Lifting this part locks a switch at "off"; a padlock keeps it up. 100 a year.

Datum: hand shaft's axis and the mechanism block's front face.
- It slides up 9 mm on that face, in a 3 mm gap under a cover, on two 5 mm pins, 27.5 to either side and 26 below the axis.
- In the same gap the shaft has a disc of radius 24; at "off" its notch points down, 20 wide, floor at radius 12.
- A finger lifts it through a cover slot, 70.6 wide, 35 to 48.3 below the axis.
- The cover's fin, 3 thick, 20 left, has a 6.5 mm padlock hole 44 below and 11.5 in front.
- A switch plunger, 29.8 left, 20.8 behind the face, tip 14 above, must be pushed up. A window 11.1 wide leads there, 7 to 26.5 above.
- The lever may turn the shaft with 75 N m.

One piece of 2.5 mm steel sheet, laser cut and folded twice, does all the jobs and slides in the 3 mm gap.

A 16 mm wide tongue in the middle rests just below the disc. Raised 9 mm, it stands 8.5 mm deep in the notch. Slots in the arms on either side run on the pins, and their ends stop the travel.

The lower edge folds forward into a lip for the finger, slit to pass the fin. Down, the lip covers part of the padlock hole, so no 6 mm shackle goes in. One under 4.75 mm does, and locks nothing, so the cover's designer is asked for a label of 40 x 10 mm just below the fin: "Lift latch, then lock. 6 mm shackle only." Up, the lip clears the hole. It then drops 2.25 mm onto the shackle and is held there, with the tongue still 6.25 mm deep in the notch.

The left arm reaches higher and folds back through the window, 25 mm deep, so that it lifts the plunger.

The tongue and the walls beside the slots are the weak points. The notch's outer corner meets it 22.6 mm from the axis, so 75 N m is 3.3 kN. On 16 x 2.5 mm that is 83 MPa of mean shear and about 125 at the peak. S235 yields in shear at about 136, so this needs a test. Padlocked, the tongue also bends over 4.1 mm, which puts 128 MPa on its edges.

Padlocked, the pins push near the lower ends of two slot walls, an inner and an outer one. If the opening between the arms had square lower corners, these walls would be 2.85 and 4.85 mm wide there. On their 19 mm² together, 3.3 kN would be about 172 MPa of shear, over the 136. So the two corners are rounded to a radius of 12 mm. That makes the inner wall 10.7 mm wide at the pin and still clears the disc. On 39 mm² together, the mean shear is about 85 MPa and the peak about 128, so the test must cover these walls too. Zinc plating lets it slide and keeps off rust.

The model, in CadQuery:

```python
"""Padlock latch. Slides on the front block behind the cover. Lifted by its lip, its tongue locks the hand shaft, and a padlock through the fin keeps it up.
Its tab is guided in the block's window, and behind it presses the latch switch, which cuts the motor.
Drawn down. The origin is on the hand shaft's axis at the cover's front, 6 mm in front of the block's face; x is to the right, y up, z forward."""

import cadquery as cq

LEAD_IN = 0.5
THROUGH = 2000
SWITCH_FRONT = 145
SWITCH_Y = 285
PLATE_HALF_Y = 134
DOWEL_D = 5
LATCH_T, LATCH_HALF, LATCH_Z, LATCH_LIP, LATCH_LIFT = 2.5, 35, (-48, -20), 12, 9
LATCH_TONGUE = 16
LATCH_ARMS = 22
LATCH_ARMS_R = 12  # backs the slots' inner walls where the pins push
LATCH_PINS = [(-27.5, -26), (27.5, -26)]
LATCH_TAB_X = (-LATCH_HALF, -24.5)
LATCH_TAB_TOP = 14
LATCH_TAB_L = 25
LOCK_DISC_R = 24
FIN_AT = (-20, -42)
FIN = (3, 22)
PLATE_FRONT = SWITCH_Y - PLATE_HALF_Y


def folded(skin, inner, x):
    """Bent sheet between the given x limits, from the corner points of its outer skin and its inner side."""
    middle = (x[0] + x[1]) / 2
    return (
        cq.Workplane("YZ", origin=(x[0], 0, 0))
        .polyline(skin + inner[::-1])
        .close()
        .extrude(x[1] - x[0])
        .edges(cq.selectors.NearestToPointSelector((middle, *skin[1])))
        .fillet(2 * LATCH_T)
        .edges(cq.selectors.NearestToPointSelector((middle, *inner[1])))
        .fillet(LATCH_T)
    )


COVER_T = PLATE_FRONT - SWITCH_FRONT

tip = -LOCK_DISC_R - LEAD_IN
bottom, top = -COVER_T, LATCH_T - COVER_T

plate = folded(
    [(LATCH_Z[0], LATCH_LIP), (LATCH_Z[0], bottom), (LATCH_Z[1], bottom)],
    [(LATCH_Z[0] + LATCH_T, LATCH_LIP), (LATCH_Z[0] + LATCH_T, top), (LATCH_Z[1], top)],
    (-LATCH_HALF, LATCH_HALF),
)
tab = folded(
    [(LATCH_TAB_TOP, bottom - LATCH_TAB_L), (LATCH_TAB_TOP, top), (LATCH_Z[1], top)],
    [(LATCH_TAB_TOP - LATCH_T, bottom - LATCH_TAB_L), (LATCH_TAB_TOP - LATCH_T, bottom), (LATCH_Z[1], bottom)],
    LATCH_TAB_X,
)
between_arms = (
    cq.Workplane("XY")
    .box(2 * LATCH_ARMS, LATCH_LIFT - tip, THROUGH)
    .edges("|Z and <Y")
    .fillet(LATCH_ARMS_R)
    .translate((0, (tip - LATCH_LIFT) / 2, 0))
)
tongue = (
    cq.Workplane("XY", origin=(0, tip - LATCH_LIFT, bottom))
    .rect(LATCH_TONGUE, 2 * LATCH_LIFT)
    .extrude(LATCH_T)
    .edges("|Z")
    .fillet(1.5)
)
fin_slot = (
    cq.Workplane("XY", origin=(FIN_AT[0], 0, -LEAD_IN))
    .rect(FIN[0] + 0.8, THROUGH)
    .extrude(LATCH_LIP + LEAD_IN)
)
pin_slots = (
    cq.Workplane("XY")
    .pushPoints([(x, y - LATCH_LIFT / 2) for x, y in LATCH_PINS])
    .slot2D(LATCH_LIFT + DOWEL_D + 0.3, DOWEL_D + 0.3, 90)
    .extrude(-COVER_T)
)

result = plate.union(tab).cut(between_arms).union(tongue).cut(fin_slot).cut(pin_slots)
```
